Eighteen plastic tool blocks, 20 mm wide and 62 g each when loaded, hang on this guide and slide along it in 12.03 mm bores every time the row pitch changes between 23 and 30 mm, once in 10 s. Its ends sit in 12.01 mm seats, 5 mm deep, whose floors are 710 mm apart, and an M6 screw reaches 9 mm into each end; the seats ride on two parallel rails with preloaded carriages, side by side with twelve equal guides, so any difference in length loads the carriages. The hall is dry, no lubricant is wanted, and 260 are needed a year.

Plastic running dry wants a hard, smooth partner, so I cut finished shafting, hardened, ground to 12 g6 and chromed, and leave its surface alone. Hollow stock with a 5 mm bore saves drilling, since 5 mm is the tapping size for M6. Each end is threaded 12 mm deep for the 9 mm of screw.

The shaft weighs 0.52 kg, so with the blocks it carries 16 N. Its own 5 N is spread over the free 700 mm, but at 23 mm pitch the blocks' 11 N stands on the middle 17 × 23 + 20 = 411 mm. With both ends held, sag is then (11 × (2 × 700³ − 2 × 700 × 411² + 411³) + 5 × 700³) / (384 × 206,000 × 987) = 0.095 mm.

Length is the one critical size. After sawing, facing and tapping, the ends are ground to 710 ± 0.02 mm, so that all thirteen set the same span between the rails. A 0.5 mm chamfer leads each end into its seat and through the blocks without scraping them.

The part in build123d (millimetres):

```python
"""Upper column shaft."""

import math
from build123d import *

SHAFT_D, SHAFT_ID = 12, 5  # hollow linear shafting as sold: hardened, ground to g6 and chromed
SHAFT_SCREW = 6
SHAFT_THREAD_DEPTH = 12
STUD_CORE_D, STUD_CORE_DEPTH = 5.3, 15  # only for a slotted shaft, which is screwed onto a stud; not used here
DRIVER_SLOT = (1.6, 2)  # a slotted shaft's screwdriver slot; not used here
LEAD_IN = 0.5
DRILL_POINT = 140
FRONT_Y = -355
REAR_Y = 385
RAIL_SEAT = 4
CARRIAGE_H = 10
SLIDER_BACK = RAIL_SEAT - CARRIAGE_H
SLIDER_T = 14
SEAT_DEPTH = 5
SHAFT_INSET = SLIDER_T - SEAT_DEPTH - SLIDER_BACK  # from the planes at FRONT_Y and REAR_Y to the shaft's ends
COLUMN_SHAFT_L = REAR_Y - FRONT_Y - 2 * SHAFT_INSET
ON_FLOOR = (Align.CENTER, Align.CENTER, Align.MIN)
HANGING = (Align.CENTER, Align.CENTER, Align.MAX)


def facing(point, normal):
    """A place on a face, with Z pointing out of the metal."""
    return Plane(origin=point, z_dir=normal).location


def drill(points, normal, d, depth, pointed=False):
    """Holes in the part being built; a blind one ends in the drill's point."""
    with Locations(*[facing(p, normal) for p in points]):
        Cylinder(d / 2, depth, align=HANGING, mode=Mode.SUBTRACT)
        if pointed:
            with Locations((0, 0, -depth)):
                Cone(0, d / 2, d / 2 / math.tan(math.radians(DRILL_POINT / 2)), align=HANGING, mode=Mode.SUBTRACT)


UP = (0, 0, 1)
DOWN = (0, 0, -1)
length = COLUMN_SHAFT_L
tapped = (UP, DOWN)
slotted = False

with BuildPart() as tube:
    Cylinder(SHAFT_D / 2, length)
    chamfer(tube.edges().filter_by(GeomType.CIRCLE), LEAD_IN)
    Hole(SHAFT_ID / 2)
    for way in tapped:
        drill([Vector(way) * length / 2], way, SHAFT_SCREW, SHAFT_THREAD_DEPTH)
    if slotted:
        drill([(0, 0, length / 2)], UP, STUD_CORE_D, STUD_CORE_DEPTH)
        with Locations((0, 0, -length / 2)):
            Box(2 * SHAFT_D, *DRIVER_SLOT, align=ON_FLOOR, mode=Mode.SUBTRACT)

result = tube.part
```
